Design the shelf at each end of a driverless cart. One drawing serves both ends, 24 a year. x and y are from the cart's middle; the top face is the seat.

- Rear end: two 39 kg batteries centred at x ±330, y 2,035, on feet 570 x 220 mm. M6 screws at x ±60 and ±600, y 1,955 and 2,115.
- Also at the rear: two fuse holders, M6 at x ±21, y 1,990 and 2,090; a diode, M6 at x ±33, y 1,935.
- Front end: an electrical cabinet on the four outer battery positions.
- Under it: a cross plate at y 1,890 to 1,898 and an end plate at y 2,192 to 2,198. Side ribs have inner faces at x ±718.
- A sill rests on its outer edge, M5 at x 0 and ±590, y 2,210.
- At the front end, hood sheets start at x ±630, y 2,198.
- Damp surroundings.

The fittings are screwed down from above, and batteries and cabinet cover the plate's openings, so nuts beneath it would be hard to hold. The plate itself takes the threads: 6 mm S235 gives an M6 screw one diameter of thread. It is laser-cut, then drilled and tapped in a jig, and welded to the ribs and plates.

It fills the 1,436 mm between the ribs and runs from y 1,890 to 2,198. A lip goes on to y 2,220 for the sill's screws. The lip is 1,250 mm wide, so it ends 5 mm short of each hood at the front end.

Two windows of 420 x 160 mm save weight under the batteries, whose feet still rest on a rim all round. Across a window, 150 mm of plate remains under a foot: 383 N x 294 mm / 8 over 900 mm³ is 16 MPa. Fourteen M6 and three M5 threads serve both ends.

The model, in build123d:

```python
"""Deck."""

from build123d import *

HALF_LENGTH = 2200
PLATE = 6
SHEET = 2
RIB_X = 718
DECK_Y = 1890
DECK_LIP = 2220
NOSE_Y = HALF_LENGTH - SHEET - PLATE
DECK_BOLTS = [(x, y) for x in (-600, -60, 60, 600) for y in (1955, 2115)]
CABINET_HALF = 625
SILL_SCREW_X = (-590, 0, 590)
SILL_SCREW_OUT = 10
FUSE_X = 21
FUSE_Y = 2040
FUSE_EAR = 50
DIODE_Y = 1935
DIODE_EAR = 33
WAYS = {"+x": (1, 0, 0), "-x": (-1, 0, 0), "+y": (0, 1, 0), "-y": (0, -1, 0), "+z": (0, 0, 1), "-z": (0, 0, -1)}
CUT = Mode.SUBTRACT


def across(axis, at):
    return {"x": Plane.YZ.offset(at), "y": Plane.XZ.offset(-at), "z": Plane.XY.offset(at)}[axis]


def rect(u0, u1, v0, v1, r=0):
    return [(u0, v0, r), (u1, v0, r), (u1, v1, r), (u0, v1, r)]


def symmetric(half):
    """An outline from its right half."""
    return [*half, *[(-u, *rest) for u, *rest in reversed(half)]]


def slab(axis, start, end, outline, mode=Mode.ADD):
    with BuildSketch(across(axis, start)) as sketch:
        Polygon(*[corner[:2] for corner in outline], align=None)
        for u, v, *r in outline:
            if r and r[0]:
                fillet(sketch.vertices().sort_by_distance((u, v, 0))[0], r[0])
    extrude(sketch.sketch, end - start, dir=WAYS["+" + axis], mode=mode)


def rounds(axis, start, end, d, spots=((0, 0),), mode=Mode.ADD):
    with BuildSketch(across(axis, start)) as sketch:
        with Locations(*spots):
            Circle(d / 2)
    extrude(sketch.sketch, end - start, dir=WAYS["+" + axis], mode=mode)


def holes(axis, start, end, d, spots=((0, 0),)):
    rounds(axis, start, end, d, spots, CUT)


def windows(axis, start, end, *boxes):
    for u0, u1, v0, v1 in boxes:
        slab(axis, start, end, rect(u0, u1, v0, v1, 25), CUT)


def pairs(x, v):
    return [(-x, v), (x, v)]


FUSE_SCREWS = [*pairs(FUSE_X, FUSE_Y - FUSE_EAR), *pairs(FUSE_X, FUSE_Y + FUSE_EAR), *pairs(DIODE_EAR, DIODE_Y)]

face = NOSE_Y + PLATE
with BuildPart() as deck:
    slab("z", -PLATE, 0, symmetric([(RIB_X, DECK_Y), (RIB_X, face), (CABINET_HALF, face), (CABINET_HALF, DECK_LIP, 5)]))
    holes("z", -PLATE, 0, 6, DECK_BOLTS + FUSE_SCREWS)
    windows("z", -PLATE, 0, *[(s * 120, s * 540, 1960, 2120) for s in (-1, 1)])
    holes("z", -PLATE, 0, 5, [(x, HALF_LENGTH + SILL_SCREW_OUT) for x in SILL_SCREW_X])

result = deck.part
```
